- Two of these keep a battery from sliding sideways on the floor of a wheeled base.
- The battery is 151 × 65 mm in plan, 94 mm high, and weighs 2.1 kg. Its sizes vary by up to 1 mm.
- A strap holds its top and its ends.
- Measured from the battery's centre, the floor has countersunk holes at ±25 mm along its length and 45.2 mm to each side. M4 screws come up through them and stand 5 mm above the floor.
- The base may lie on its side in a van, so one stop then carries the battery's 21 N.
- The battery is lifted out over them through a hatch, so they must stay below 30 mm.
- 10 a year.

The load is only 21 N, so ease of making decides. A short length of stock angle, 20 × 20 × 5 mm in 6063-T6, has a foot for the screws and an upright for the battery to lean on. It is sawn to 80 mm, about half the battery's length, so that the battery cannot twist.

The upright's flat outer face looks toward the battery and the foot points away from it. With the holes 12 mm from that face, it stands 33.2 mm from the battery's centreline. That leaves 0.7 mm on each side, which takes up a case that is 1 mm too wide.

Two M4 threads go right through the 5 mm foot and use the screws' full 5 mm, with no loose nuts. The 20 mm height leaves only a short lift when the battery is changed.

The part in CadQuery (millimetres):

```python
"""Battery stop. The origin is at floor level, midway along the face toward the battery and 33.2 mm from the battery's centre; Y points away from the battery."""

import cadquery as cq

RAIL_LEG = 20
RAIL_T = 5
RAIL_SCREW = 12
STOP_L, STOP_SCREWS = 80, (-25, 25)


def angle_section(plane, width, height, wall):
    return (
        cq.Workplane(plane)
        .polyline([(0, 0), (width, 0), (width, wall), (wall, wall), (wall, height), (0, height)])
        .close()
    )


def foot_holes(places):
    return [(u, RAIL_SCREW) for u in places]


STOP_HOLES = foot_holes(STOP_SCREWS)
length = STOP_L
height = RAIL_LEG
holes = STOP_HOLES

angle = angle_section("YZ", RAIL_LEG, height, RAIL_T).extrude(length / 2, both=True)
screws = cq.Workplane("XY").pushPoints(holes).circle(4 / 2).extrude(RAIL_T)

result = angle.cut(screws)
```
